A 76 mm toy car needs its windows and roof. The car has a metal body over a plastic base, held by two screws at the ends, and this piece should need no fixing of its own.

Heights are from the ground, y is backward from the car's middle and x is from the centre line. The base's top is at 4.8 mm. The body has an opening for the cabin: x ±11.3, y −15.1 to 18.7. Just outside it, the body's inner face is about 14.2 mm up at the front and 15 mm at the rear. Axle supports stand at y ±21.6 and beyond, and the wheels start at x ±11.7.

The roof may reach 24 mm. The car gets dropped and stepped on, and no small piece may come off. It is assembled from below upward. Annual quantity: 60,000.

Trapping it is the cheapest fixing. The piece stands on the base at 4.8 mm and rises through the body's opening, so the car's own two screws hold it.

To keep it in, the lower part is longer than the opening. It runs from y −16.4 to 20 and steps in by about 1.1 mm at front and rear at a height of 13.6 to 14 mm. Those shoulders lie under the body, and the cabin can't be pulled out. At 23.2 mm wide it stays between the wheels.

Polycarbonate is tough enough for a foot and can be tinted to look like glass. Windows and roof are one moulding, so there are no small panes to lose.

It is hollow from below with walls of about 1.3 mm, and tapers to a roof at 22 mm. The sloping panes are thinner at their feet: 0.9 mm at the windscreen and 1.0 mm at the rear window. All sides lean inward, so it leaves a simple mould.

The part in CadQuery (millimetres):

```python
"""Car glazing. The cabin; it stands on the base, and its shoulders lie under the body."""

import cadquery as cq

CAR_SILL = 4.8
# rows of (place along the axis, (u0, u1, v0, v1, radius))
CABIN = [(CAR_SILL, (-11.6, 11.6, -16.4, 20, 4)), (13.6, (-11.4, 11.4, -16.1, 19.7, 4)), (14, (-11.2, 11.2, -15, 18.6, 4)),
         (16.6, (-11.1, 11.1, -14.9, 18.5, 4)), (22, (-8.8, 8.8, -3, 10, 3))]


def inset(corners, by):
    """The outline moved inward."""
    u0, u1, v0, v1, radius = corners
    return (u0 + by, u1 - by, v0 + by, v1 - by, max(radius - by, 0.3))


def sketch(corners, at):
    """An outline as a wire across the Z axis."""
    u0, u1, v0, v1, r = corners
    return (
        cq.Workplane("XY", origin=(0, 0, at))
        .moveTo(u0 + r, v0)
        .lineTo(u1 - r, v0)
        .tangentArcPoint((r, r))
        .lineTo(u1, v1 - r)
        .tangentArcPoint((-r, r))
        .lineTo(u0 + r, v1)
        .tangentArcPoint((-r, -r))
        .lineTo(u0, v0 + r)
        .tangentArcPoint((r, -r))
        .close()
        .val()
    )


def faceted(rows):
    """A ruled loft through outlines: rows of (place along the axis, outline)."""
    return cq.Workplane(obj=cq.Solid.makeLoft([sketch(corners, at) for at, corners in rows], True))


room = [(CAR_SILL - 1, inset(CABIN[0][1], 1.3)), (12.6, inset(CABIN[1][1], 1.4)), (13.2, inset(CABIN[2][1], 1.3)), (16.2, inset(CABIN[3][1], 1.3)), (CABIN[4][0] - 1.2, inset(CABIN[4][1], 1))]

result = faceted(CABIN).cut(faceted(room))
```
